This hinged lid closes a terminal bay on a switchboard instrument. Take the hinge axis as datum. The bay is 39.2 mm wide between its side walls. The case's top is 4.5 above the axis and its end wall 2.7 outward. Inward, the bay ends in a 30 degree slope that meets the top 26.4 from the axis. Over the middle 13 mm this slope is scooped back to meet the top at 28.5, which lets a fingernail in under the lid's edge.

The hinge sockets are 2.8 in bore with floors 41.7 apart; the lid is pushed in from above past lands 40.7 apart. A sill 4.1 below the axis stops it when open. A screen wall inside the bay reaches 1.7 above the axis. Nibs on the side walls, 38.7 apart between walls stepped back to 42.4, sit 15.1 inward and 3.4 up. Seal wire comes through side holes 17.9 inward.

It must open by fingernail, stay where it's left, lie flush when shut, and be V-0. We need 40,000 a year.

A snap hinge, a catch and a brake in one piece call for a tough, springy plastic: PC V0, injection moulded, with a side slide each side for pivot and bead.

The plate is 27 x 38.4 x 2.4 mm, which leaves at least 0.4 a side in the bay, except at the nibs, and 0.4 over the screen wall. Its free edge is bevelled at 30 degrees to follow the slope, down to a 1 mm land so that it still fills.

The pivots are 2.6 in diameter and 42 over their ends. Slits 9.6 long free an arm at each side, which gives 0.65 mm as its pivot passes the land. In the socket it stays bent by 0.15, and that friction is meant to hold the lid at any angle. Beads standing 0.4 out catch 0.25 under the nibs.

A 13 mm notch under the free edge takes a fingernail. Two windows, 18.1 from the axis, pass the seal wire. Opening force needs a test, as it changes quickly with the bite.

The part in OpenSCAD (millimetres):

```openscad
// Cover.

$fn = 96;

HEIGHT = 155;
HEAD_W = 104;
POCKET_DRAFT = 0.5;
CHEEK_Z = 19.6;
RAMP_ANGLE = 30;
FIT = 0.1;
PLAY = 0.2;
PIVOT_X = 49.3;
PIVOT_Y = 150.5;
PIVOT_D = 2.6;
PIVOT_END = 21;
COVER_L = 27;
COVER_W = 38.4;
COVER_T = 2.4;
EAR_R = 1.8;
COVER_R = 0.4;
TIP_T = 1;  // a land on the free edge, so that it fills
COVER_TOP = HEIGHT - PIVOT_Y;
HEEL = HEAD_W / 2 - PIVOT_X;
SLIT_Y = 15.3;
SLIT_W = 2;
SLIT_L = 9.6;
EYE_Y = 15;
EYE_W = 3.5;
EYE_L = 2.7;
EYE_BACK = 6.2;
NAIL_W = 13;
NAIL_T = 1.6;
EJECTOR_X = -12;
EJECTOR_SPACING = [13, 20];
EJECTOR_D = 4;
EJECTOR_DEEP = 0.1;
// snap beads on its side edges
BEAD_X = -16.3;
BEAD_L = 3.6;
BEAD_R = 0.5;
BEAD_OUT = 0.4;
BEAD_Z = 2.65;
SIDES = [-1, 1];
eps = 0.01;

tip = HEEL - COVER_L;
under = COVER_TOP - COVER_T;
half = COVER_W / 2;
bevel = (COVER_T - TIP_T) / tan(RAMP_ANGLE);

// A rounded rectangular prism, true to size at COVER_TOP.
// Downward it narrows by the draft, or widens if it is a hole.
module tapered(size, r, hole = false) {
    slope = (hole ? -1 : 1) * tan(POCKET_DRAFT);
    hull()
        for (x = SIDES, y = SIDES)
            translate([x * (size[0] / 2 - r), y * (size[1] / 2 - r), -COVER_TOP])
                cylinder(h = 2 * COVER_TOP + eps,
                         r1 = r - 2 * COVER_TOP * slope,
                         r2 = r + eps * slope);
}

// Extrudes an XZ section to both sides of the middle plane.
module across(width) {
    rotate([90, 0, 0])
        linear_extrude(width, center = true)
            children();
}

// ears under the slit arms
module ears() {
    difference() {
        across(2 * CHEEK_Z) {
            circle(EAR_R);
            polygon([
                [EAR_R, 0], [HEEL, under], [HEEL, under + eps],
                [-EAR_R - FIT, under + eps], [-EAR_R - FIT, under], [-EAR_R, 0]
            ]);
        }
        cube([COVER_L, 2 * SLIT_Y, COVER_L], center = true);
    }
}

// plate with a bevelled free edge
module plate() {
    across(2 * CHEEK_Z)
        polygon([
            [HEEL + eps, under], [HEEL + eps, COVER_TOP],
            [tip - eps, COVER_TOP], [tip - eps, COVER_TOP - TIP_T],
            [tip, COVER_TOP - TIP_T], [tip + bevel, under]
        ]);
}

// pivot with its shoulder, along +z
module pivot() {
    base = half - PLAY;
    end = PIVOT_END - base;
    shoulder = CHEEK_Z - FIT - base;
    rotate_extrude()
        polygon([
            [0, 0], [EAR_R - FIT, 0], [EAR_R - FIT, shoulder],
            [PIVOT_D / 2, shoulder], [PIVOT_D / 2, end - PLAY],
            [PIVOT_D / 2 - PLAY, end], [0, end]
        ]);
}

module cover() {
    difference() {
        intersection() {
            union() {
                ears();
                plate();
            }
            translate([HEEL - COVER_L / 2, 0, 0])
                tapered([COVER_L, COVER_W], COVER_R);
        }

        for (s = SIDES) {
            translate([HEEL, s * SLIT_Y, 0])
                tapered([2 * SLIT_L, SLIT_W], SLIT_W / 2, hole = true);
            translate([tip + EYE_BACK, s * EYE_Y, 0])
                tapered([EYE_L, EYE_W], COVER_R, hole = true);
        }

        // notch for a fingernail, out to the free edge
        across(NAIL_W)
            polygon([
                [tip, under - eps], [tip + bevel, under - eps],
                [tip + bevel, COVER_TOP - NAIL_T], [tip, COVER_TOP - TIP_T]
            ]);

        // seats of the ejector pins
        for (x = SIDES, y = SIDES)
            translate([EJECTOR_X + x * EJECTOR_SPACING[0] / 2, y * EJECTOR_SPACING[1] / 2, under])
                cylinder(h = 2 * EJECTOR_DEEP, d = EJECTOR_D, center = true);
    }

    for (s = SIDES) {
        translate([0, s * (half - PLAY), 0])
            rotate([-s * 90, 0, 0])
                pivot();
        translate([BEAD_X, s * (half + BEAD_OUT - BEAD_R), BEAD_Z])
            rotate([0, 90, 0])
                cylinder(h = BEAD_L, r = BEAD_R, center = true);
    }
}

cover();
```
